- Job: keeps splash water out of the speed controller of a car's radiator fan, between its aluminium base and its plastic cover.
- Datum: the centre of the base's flat sealing face.
- Cover: a flat rim 2 mm wide, 81 x 57 mm outside. Hard stops hold it 3.1 mm above the face.
- Screws: four M3, outside the seal at (±46, ±21) mm. Base and cover may bow a little between them.
- Outer limit: a fence on the base, 84 x 60 mm inside, with 6 mm corner radii.
- Inner limit: a board of 72 x 48 mm, 3.5 mm above the face.
- Air from -40 to 105 °C, for the life of the car.
- It is laid in by hand or gripper before the cover goes on.
- 150,000 a year.

Rim and base are both flat, so a plain rectangular frame seals them and no moulded lip is needed. EPDM stands the heat, cold and water, and the frame is cut from sheet with a steel-rule die.

Thickness is the main choice. At 4 mm the fixed gap squeezes the rubber by 0.9 mm, or 22%. A thinner sheet would leave less to give where the parts bow: 3.5 mm would start with only 0.4 mm. At about 40 Shore A the rubber stays soft enough for four small screws.

The frame is 4 mm wide, 83 x 59 mm outside and 75 x 51 mm inside. It reaches 1 mm past the rim on both sides, so a slightly shifted cover still lands on rubber. Half a millimetre of play to the fence lets it drop in, and the board's edge stays 1.5 mm clear inside.

The part in CadQuery (millimetres):

```python
"""Cover gasket."""

import cadquery as cq

COVER = (81, 57)
RIM_W = 3
GASKET_T = 4

GASKET = (COVER[0] + 2, COVER[1] + 2, 5.5), (COVER[0] - 2 * RIM_W, COVER[1] - 2 * RIM_W, 2)


def rounded_block(length, width, radius):
    return cq.Workplane("XY").rect(length, width).extrude(GASKET_T).edges("|Z").fillet(radius)


def make_gasket():
    return rounded_block(*GASKET[0]).cut(rounded_block(*GASKET[1]))


result = make_gasket()
```
